- Carries a crawler's camera head and lets it roll without end. One per crawler, 200 a year.
- Datum: the head's rear face, x = 0, positive rearwards.
- Head: 76 mm bore, O-ring on an 81.5 mm circle, M3 threads at (±39, ±22.5) mm. Screws enter from behind, past a 70 mm wide neck.
- Bearings 25 x 37 x 7 at x = 18 to 25 and 47 to 54. A hardened seal sleeve, bore 25 mm, fills x = 6 to 18.
- Behind the rear bearing: a slip clutch on a 20 mm seat, its stack 11 mm thick, held by a circlip under 162 N. Its plates are keyed by a flat 1.5 mm deep and slip at 1.5 N m.
- A 12.5 mm slip ring enters from behind. Its plugs and the head's gas pass through. The spindle ends before x = 69, since the heads of the slip ring's screws reach forward to x = 69.5.
- Head: about 3.5 kg, 80 mm ahead of the datum; jolts of 3 g.

Alignment matters more than strength. The jolt load is 103 N at about 100 mm from the front bearing, or 10 N m, and a 25 mm tube with a 14 mm bore sees only 8 MPa. Aluminium will do, since the seal runs on its own hardened sleeve.

I turn both bearing seats and the sleeve's seat in one chucking, so they share an axis. The 14 mm bore clears the slip ring by 0.75 mm all round.

Behind the bearings the shaft steps down to 20 mm, and the step is the clutch's abutment. One milled flat, 1.5 mm deep, keys both plates. It leaves 1.5 mm of wall, the thinnest place, for 1.5 N m.

The 98 mm flange is 6 mm thick and covers the head's O-ring. A 3 mm spigot centres it in the 76 mm bore. A recess in its front leaves 4 mm in the middle and saves weight. Countersunk holes keep the screws flush.

The part in CadQuery (millimetres):

```python
"""Spindle. Its axis is z, positive forwards, with the head's rear face at z = 70: the brief's x is 70 - z.
Of the thread places, the 39 mm lies along y here and the 22.5 mm along x."""

import math
import cadquery as cq

CLEAR = {2: 2.4, 2.5: 2.9, 3: 3.4, 4: 4.5, 5: 5.5, 6: 6.6, 8: 9}  # ISO 273 medium
BEARINGS = {683: (3, 7, 3), 688: (8, 16, 5), 6002: (15, 32, 9), 6202: (15, 35, 11), 6802: (15, 24, 5), 6805: (25, 37, 7), 6902: (15, 28, 7), 6903: (17, 30, 7),
            7000: (10, 26, 8), 7902: (15, 28, 7)}  # bore, outside, width
CIRCLIPS = {10: (9.6, 1), 15: (14.3, 1), 20: (19, 1.2)}  # DIN 471: groove, thickness
PLAY = 0.04
FLOAT = 0.2
CARRIER_X = 16
ROLL_GEAR_W = 6
HEAD_X = 70
SPINDLE_FLANGE = (98, 6)
SPINDLE_PCD = 90
SPINDLE_BORE = 14
HEAD_ROOM_R = 38
CLUTCH_PLATE_T = 1.5
LINING_T = 0.5
CLUTCH_FLAT = 1.5
ROLL_SEAT = 20
ROLL_SPRING_ROOM = 1
ROLL_SHOULDER = CARRIER_X - FLOAT / 2
ROLL_GEAR_X = tuple(ROLL_SHOULDER - CLUTCH_PLATE_T - LINING_T - w for w in (ROLL_GEAR_W, 0))
HOME_PLATE_X = ROLL_GEAR_X[0] - LINING_T - CLUTCH_PLATE_T
ROLL_CLIP_X = HOME_PLATE_X - ROLL_SPRING_ROOM - CIRCLIPS[ROLL_SEAT][1]  # the flank of the groove that takes the springs' force


def ring(count, diameter, start=0):
    return [polar(diameter / 2, start + 360 * k / count) for k in range(count)]


def polar(r, degrees):
    return r * math.cos(math.radians(degrees)), r * math.sin(math.radians(degrees))


def clip_seat(d, face, way):
    """Where a circlip's groove begins and ends beside a face."""
    return sorted((face, face + way * (CIRCLIPS[d][1] + 0.1)))


SPINDLE_SCREWS = ring(2, SPINDLE_PCD, 60) + ring(2, SPINDLE_PCD, 120)  # a driver passes on each side of the neck


def make_spindle():
    g0, g1 = clip_seat(ROLL_SEAT, ROLL_CLIP_X, 1)
    d, t = SPINDLE_FLANGE
    edge = 0.4
    rear, rear_face, front = g0 - 2, HEAD_X - t, HEAD_X + 3
    bore = SPINDLE_BORE / 2
    seat = (ROLL_SEAT - PLAY) / 2
    groove = CIRCLIPS[ROLL_SEAT][0] / 2
    neck = BEARINGS[6805][0] / 2
    flange = d / 2
    spigot = HEAD_ROOM_R - 0.15 / 2
    recess = HEAD_ROOM_R - 4

    profile = [
        (bore, rear + edge), (bore + edge, rear),
        (seat - edge, rear), (seat, rear + edge),
        (seat, g0), (groove, g0), (groove, g1), (seat, g1),
        (seat, ROLL_SHOULDER),
        (neck - edge, ROLL_SHOULDER), (neck, ROLL_SHOULDER + edge),
        (neck, rear_face),
        (flange - edge, rear_face), (flange, rear_face + edge),
        (flange, HEAD_X - edge), (flange - edge, HEAD_X),
        (spigot, HEAD_X),
        (spigot, front - edge), (spigot - edge, front),
        (recess, front), (recess, front - 5), (bore, front - 5),
    ]
    spindle = cq.Workplane("XZ").polyline(profile).close().revolve(360, (0, 0, 0), (0, 1, 0))

    flat = ROLL_SEAT / 2 - CLUTCH_FLAT
    spindle = spindle.cut(
        cq.Workplane("XY", origin=(flat, 0, 0)).box(15 - flat, 20, ROLL_SHOULDER, centered=(False, True, False))
    )

    screw_face = cq.Workplane(cq.Plane(origin=(0, 0, rear_face), xDir=(1, 0, 0), normal=(0, 0, -1)))
    return spindle.copyWorkplane(screw_face).pushPoints(SPINDLE_SCREWS).cskHole(CLEAR[3], 2.24 * 3, 90, depth=t)


result = make_spindle()
```
